A short circuit in a miniature breaker energises a coil, which pulls this part upward to trip the latch. Heights are from its lower stop.

- A fixed iron pole faces it at 17.5 mm. The stroke is 3 mm and ends iron to iron.
- It slides in an insulating sleeve of 4.8 mm bore, from 3.8 mm upward.
- The iron yoke has a 5 mm eye between 2.8 and 3.8 mm, which must feed flux into the part over the whole stroke.
- A plastic push rod of 2 mm diameter passes up through the pole. At rest its foot is at 6.9 mm, and it must stay fixed in this part.
- A return spring, 2.7 mm outside, fills the 7 mm below the pole at rest. It is solid at 2.8 mm.
- It must start at about 570 ampere-turns, against 1.05 N.
- 500,000 a year.

The part is a magnet core first, so it is soft low-carbon steel. As a plain 4.6 mm cylinder it can be cold-headed, which wastes far less metal than turning at half a million a year. The diameter leaves 0.1 mm all round in the sleeve.

With the pole at 17.5 mm and a 3 mm stroke, the length is 14.5 mm. At the top of the stroke the tail has risen 3 mm and still faces 0.8 mm of the yoke's eye.

The upper end is drilled in two steps. A 2.9 mm bore, 4 mm deep, takes the spring: 7 mm less the stroke is 4 mm, so the spring disappears into it and the iron faces can meet. Below it a 1.9 mm hole, 3.6 mm deep, grips the 2 mm rod, whose foot bottoms at 6.9 mm. The tail stays solid for the flux. Zinc plating protects it.

The part in build123d (millimetres):

```python
"""MCB plunger."""

import math
from collections import namedtuple
from build123d import *

WALL = 1.2
PLAY = 0.1
PLUNGER_SPRING = (0.2, 2.7, 7, 19.5, 12)
TERMINAL_V = 36
CAGE_PLAY = 0.5
CAGE = (1.5, 9, 10, 9, 5, 0.75)
POCKET_V = TERMINAL_V - CAGE[3] / 2 - WALL
PLUNGER_V = CAGE_PLAY - POCKET_V
STROKE = 3
STRIKER_D = 2
STRIKER_L = 20
STRIKER_PRESS = 0.1
CORE_DROP = 9.4
Solenoid = namedtuple("Solenoid", "name d neck t width u top carries face")
MCB_SOLENOID = Solenoid("MCB", d=4.6, neck=3.4, t=1, width=9, u=(28.8, 39.8), top=-7.3, carries=1.2, face=-2.9)


def disc(radius, at=(0, 0)):
    with BuildSketch() as sketch:
        with Locations(at):
            Circle(radius)
    return sketch.sketch


def prisms(sketches, start, end, draft, on):
    plane, way = on.offset(start), on.z_dir * math.copysign(1, end - start)
    solids = []
    for sketch in sketches if isinstance(sketches, list) else [sketches]:
        for face in sketch.faces():
            prism = Solid.extrude(plane * face, way * abs(end - start))
            walls = [wall for wall in prism.faces() if draft and abs(wall.normal_at().dot(way)) < 0.01]
            solids.append(prism.draft(walls, Plane(plane.origin, z_dir=way), draft) if draft else prism)
    return solids


def pad(sketches, start, end, draft=0, on=Plane.XY, mode=Mode.ADD):
    """Extrudes one sketch or several from start to end along a plane's normal; with draft they narrow toward the end."""
    add(prisms(sketches, start, end, draft, on), mode=mode)


def cut(sketches, start, end, draft=0, on=Plane.XY):
    pad(sketches, start, end, draft, on, Mode.SUBTRACT)


def plunger_levels(solenoid):
    """From a plunger's tail: the striker's foot, the spring's seat and the pole face."""
    pole = solenoid.face - CORE_DROP - PLUNGER_V
    return solenoid.face - STRIKER_L - PLUNGER_V, pole - PLUNGER_SPRING[2], pole - STROKE


solenoid = MCB_SOLENOID

foot, seat, length = plunger_levels(solenoid)
with BuildPart() as part:
    pad(disc(solenoid.d / 2), 0, length)
    cut(disc(PLUNGER_SPRING[1] / 2 + PLAY), seat, length)
    cut(disc((STRIKER_D - STRIKER_PRESS) / 2), foot, seat)  # the striker is pressed home to its floor

result = part.part
```
